- Leads cables through the middle of a robot joint and keeps them off the spinning rotor.
- Datum: the tube's front end, in the joint's output flange.
- Output flange: an 18.04 mm bore, 16 mm long from the datum. The tube is fixed there and turns with it.
- A lip seal for an 18 mm shaft sits at 50.5 to 53.5 mm. It spins with the rotor at up to 2,133 rpm and holds back grease.
- An encoder ring with an 18.04 mm bore lies at 154 to 160 mm. One M3 set screw holds it on the tube, so that it comes off again.
- A ball bearing, 18 x 24 x 4 mm, lies at 160.6 to 164.6 mm and slides on from the rear.
- The rotor's bore around the tube is 20 mm.
- The cables want a bore of 15 mm after the ends are lined.
- Yearly need: 200.

Flange, seal, encoder ring and bearing all sit on the same 18 mm diameter, so the outside is one plain cylinder, ground in a single pass to 18.012 mm. That is a light press in the bearing. It leaves 0.028 mm in the flange and ring, enough for adhesive in the flange and for sliding on the ring. With no steps, everything can go on from the rear.

The wall is 1 mm. The bore is then 16 mm, and end bushes of 0.5 mm wall leave the 15 mm asked for. Outside, 1 mm stays free to the rotor. The length of 164.6 mm ends flush with the bearing.

Stainless 304 needs no plating, which would spoil the ground size. It is softer than a seal lip likes at 2,133 rpm, about 2 m/s, so wear under the lip is to be tested. Short chamfers at both ends lead the tube into flange and bearing. They start at 17.4 mm across, too blunt for the seal's lip, which wants a taper from about 16 mm. So the rotor, with the seal in it, slides on over a tapered plug set in the tube's rear end.

CAD program (FreeCAD, mm):

```python
"""Cable tube 40. Ground in one pass for the flange's hub, the seal, the encoder ring and the bearing behind it.
z = 0 is the joint's seam, 8.5 mm behind the tube's front end; z runs to the rear."""

import FreeCAD as App
import Part
from FreeCAD import Vector

BEARING_FIT = 0.012
SPLINE_RECESS = 2.2
BOARD_T = 1.6
SPACER = 8
WINDING_HEAD = 4
SHIELD_PILOT = 2
STATOR_GAP = 1
TUBE_BEARING_W = 4


def cartridge(**given):
    """A joint cartridge's sizes, with the depth of each face behind the seam."""
    j = dict(given)
    j["race_0"] = j["mouth"] - 1
    j["race_1"] = j["race_0"] + j["race_w"]
    j["cup_0"] = j["race_1"] + j["disc_t"]
    j["cup_1"] = j["cup_0"] + j["cup_l"]
    j["seal_1"] = j["cup_1"] + SPLINE_RECESS + j["seal_w"]
    j["shield_1"] = j["seal_1"] + 0.8
    j["housing_0"] = j["shield_1"] - j["shield_relief"]
    j["stator_0"] = j["housing_0"] + SHIELD_PILOT + STATOR_GAP
    j["stator_1"] = j["stator_0"] + j["stack"] + 2 * WINDING_HEAD
    j["wall_0"] = j["stator_1"] + STATOR_GAP
    j["wall_1"] = j["wall_0"] + j["ball_w"] + 2
    j["brake_1"] = j["wall_1"] + j["brake_l"]
    j["board_0"] = j["brake_1"] + SPACER
    j["spider_0"] = j["board_0"] + BOARD_T + SPACER
    j["end"] = j["spider_0"] + TUBE_BEARING_W
    return j


HEAVY = dict(mouth=6.5, disc_t=5, ball_w=7, tube_d=18, seal_w=4, shield_relief=2, brake_l=15)
SIZE_40 = cartridge(**HEAVY, race_w=13, web=8.5, cup_l=40, stack=30)  # J1, J2


def outline(*points):
    corners = [Vector(x, 0, z) for x, z in points]
    return Part.Face(Part.makePolygon(corners + corners[:1]))


j = SIZE_40

r, bore, lead = (j["tube_d"] + BEARING_FIT) / 2, j["tube_d"] / 2 - 1, 0.3
front, end = -j["web"], j["end"]
profile = outline((bore, front), (r - lead, front), (r, front + lead), (r, end - lead), (r - lead, end), (bore, end))
part = profile.revolve(Vector(0, 0, 0), Vector(0, 0, 1), 360)

result = part
Part.show(result)
```
